The fixed body of a rotary position sensor rides on a motor's shaft. It must not turn, yet has to follow the shaft's wobble. Design the link between it and the motor. Sizes in mm, from the shaft's axis.

- Motor: two pads with M3 threads on a 58 circle.
- Sensor body: two feet with M3 threads on a 32.8 circle, at 90° to the pads. They face the pads, and the link lies between the two planes.
- A boss of the sensor, 26.3 across, passes through the middle.
- Room: a 65.9 bore round everything.
- Motion: 0.07 sideways to either side in any direction, every turn, up to 3000 rpm for the motor's life, plus slight axial growth.
- Rotation must be held stiffly, as one step of the sensor is 24 µrad.
- Number needed: 20,000 a year.

Sliding keys would add play, and one step is only 24 µrad. A flat spring has none. It is stamped from 301 spring steel, 0.3 mm thick, which also gives way easily along the shaft.

The link is a frame, 51 x 47 mm, with a slot behind each of four leaves. Two leaves carry the tabs for the sensor's feet and two carry the ears for the motor's pads, at right angles. One pair bends for sideways motion in one direction, the other pair for the other. Twist pulls all four along their length, where they are stiff.

Each leaf is 28 mm long and 0.6 mm wide and is held in its middle, so about 10 mm bends on either side. At 0.07 mm the stress is 3 × 190,000 × 0.6 × 0.07 / 10² = 240 MPa, which hard spring steel should stand without end; a life test must confirm it for the punched edges. Fillets of 0.5 mm ease the roots of tabs and ears. The window, 39 x 28 mm, clears the boss.

The model, in CadQuery:

```python
"""Encoder coupling."""

import math
import cadquery as cq

M3_HOLE = 3.4
BASE_PCD = 58
COUPLING = (51, 47, 6)  # width, length, corner
COUPLING_T = 0.3
COUPLING_LEAF = (28, 0.6)  # length, width; the slot behind it is as wide
COUPLING_WINDOW = (39, COUPLING_LEAF[0], 1)
COUPLING_EAR = 7
COUPLING_TAB = 6
FOOT_PCD = 32.8


def polar(radius, angle):
    return radius * math.cos(math.radians(angle)), radius * math.sin(math.radians(angle))


def ring_of(pcd, count, start):
    return [polar(pcd / 2, start + 360 * k / count) for k in range(count)]


def coupling_slots():
    """Middle and direction of the slots behind the four leaves."""
    leaf = COUPLING_LEAF[1]
    return [(polar(at, angle + 180 * k), angle + 90) for at, angle in ((COUPLING_WINDOW[0] / 2 + 1.5 * leaf, 0), (COUPLING[1] / 2 - 1.5 * leaf, 90)) for k in range(2)]


def rounded_plate(width, length, corner):
    return cq.Workplane("XY").rect(width, length).extrude(COUPLING_T).edges("|Z").fillet(corner)


COUPLING_HOLES = [*ring_of(FOOT_PCD, 2, 0), *ring_of(BASE_PCD, 2, 90)]

ears = cq.Workplane("XY").slot2D(BASE_PCD + COUPLING_EAR, COUPLING_EAR, 90).extrude(COUPLING_T)
tabs = (
    cq.Workplane("XY")
    .pushPoints(ring_of(FOOT_PCD + COUPLING_TAB, 2, 0))
    .slot2D(2 * COUPLING_TAB, COUPLING_TAB)
    .extrude(COUPLING_T)
)
roots = ((COUPLING_WINDOW[0] / 2, COUPLING_TAB / 2), (COUPLING_EAR / 2, COUPLING[1] / 2))

coupling = (
    rounded_plate(*COUPLING)
    .union(ears)
    .cut(rounded_plate(*COUPLING_WINDOW))
    .union(tabs)
    .edges("|Z")
    .filter(lambda e: any(math.dist((abs(e.Center().x), abs(e.Center().y)), root) < 0.1 for root in roots))
    .fillet(0.5)
)

for at, angle in coupling_slots():
    coupling = coupling.cut(cq.Workplane("XY").center(*at).slot2D(*COUPLING_LEAF, angle).extrude(COUPLING_T))

holes = cq.Workplane("XY").pushPoints(COUPLING_HOLES).circle(M3_HOLE / 2).extrude(COUPLING_T)

result = coupling.cut(holes)
```
